Datum: the throttle shaft's axis, seen from the cable end at idle, angles anticlockwise from the right.

- The part lies against the inner face of a plastic cable drum, turns with the shaft, and does two jobs.
- First, it closes the open side of the cable groove. The groove's floor is at 22 mm radius and the drum's other flank at 24 mm, up to 78°. The cable's 5 mm nipple, at 20.5 mm radius and -15°, must still go in and out.
- Second, it takes the return spring's leg: 1.6 mm wire, 4.2 mm inboard of the drum's face. The leg needs a corner 19.1 mm out at 209°, and pushes there with up to 22 N.
- Shaft: 8 mm, with two flats 4.4 mm apart facing 100° and 280°.
- The spring's coil, 19.6 mm outside, ends 3.4 mm from the drum's face.
- Salt and splash; 30,000 a year.

A flat flank and a spring abutment can share one sheet, so this is a pressing of 1.5 mm steel DC01, zinc plated. That fits the 3.4 mm between coil and drum.

The flank is a sector of 24 mm radius, as high as the drum's own. It starts at -3°, which leaves 1.5 mm to the nipple's hole, whose edge reaches to about -7°.

For the spring, a strip 4 mm wide is bent inboard at 203°. Its inner face stands 19 mm from the axis, so the leg bears on its corner. The strip runs 12 mm along the shaft, well past the leg. With 22 N acting 3.5 mm from the middle of the sheet, the bend sees about 50 MPa.

The hole has two flats with 0.1 mm of play, so the spring's torque goes straight into the steel shaft and not through the plastic drum.

CAD program (CadQuery, mm):

```python
"""Drum plate."""

from math import cos, radians, sin
import cadquery as cq


def polar(r, angle):
    return r * cos(radians(angle)), r * sin(radians(angle))


SHAFT_D = 8
SHAFT_FLAT = 2.2
SHUT = 10
DRUM_R = 14
DRUM_OFF = 3.5
DRUM_PLATE = 1.5
CABLE_RIM = 24
CABLE_TO = 78
NIPPLE_ANGLE = -15
BAR_R, BAR_ANGLE, BAR_W = 18, 203, 4
BEND_R = 1
BAR_LEG = 11

FLAT_ANGLE = 270 + SHUT  # the way that the shaft's flats look


def driving_hole():
    """The hole for a shaft with two opposite flats."""
    return (
        cq.Workplane("XY")
        .circle(SHAFT_D / 2 + 0.03)
        .extrude(DRUM_PLATE)
        .intersect(cq.Workplane("XY").rect(2 * (SHAFT_FLAT + 0.05), 2 * SHAFT_D).extrude(DRUM_PLATE))
        .rotate((0, 0, 0), (0, 0, 1), FLAT_ANGLE)
    )


def quadrant(radius, start):
    return (
        cq.Workplane("XY")
        .lineTo(*polar(radius, start))
        .threePointArc(polar(radius, (start + CABLE_TO) / 2), polar(radius, CABLE_TO))
        .close()
        .extrude(DRUM_PLATE)
    )


# The bar runs out along x, bends down and ends in a leg with rounded corners
leg_x = BAR_R + BEND_R
outer_r = BEND_R + DRUM_PLATE
bar = (
    cq.Workplane("XZ")
    .moveTo(10, 0)
    .lineTo(BAR_R, 0)
    .threePointArc((BAR_R + BEND_R * sin(radians(45)), -BEND_R + BEND_R * cos(radians(45))), (leg_x, -BEND_R))
    .lineTo(leg_x, -BEND_R - BAR_LEG)
    .lineTo(leg_x + DRUM_PLATE, -BEND_R - BAR_LEG)
    .lineTo(leg_x + DRUM_PLATE, -BEND_R)
    .threePointArc((BAR_R + outer_r * sin(radians(45)), -BEND_R + outer_r * cos(radians(45))), (BAR_R, DRUM_PLATE))
    .lineTo(10, DRUM_PLATE)
    .close()
    .extrude(BAR_W / 2, both=True)
    .edges("<Z and |X")
    .fillet(1)
    .rotate((0, 0, 0), (0, 0, 1), BAR_ANGLE)
)

plate = (
    cq.Workplane("XY")
    .center(-DRUM_OFF, 0)
    .circle(DRUM_R - 0.5)
    .extrude(DRUM_PLATE)
    .union(quadrant(CABLE_RIM, NIPPLE_ANGLE + 12))
    .union(bar)
    .cut(driving_hole())
)

result = plate
```
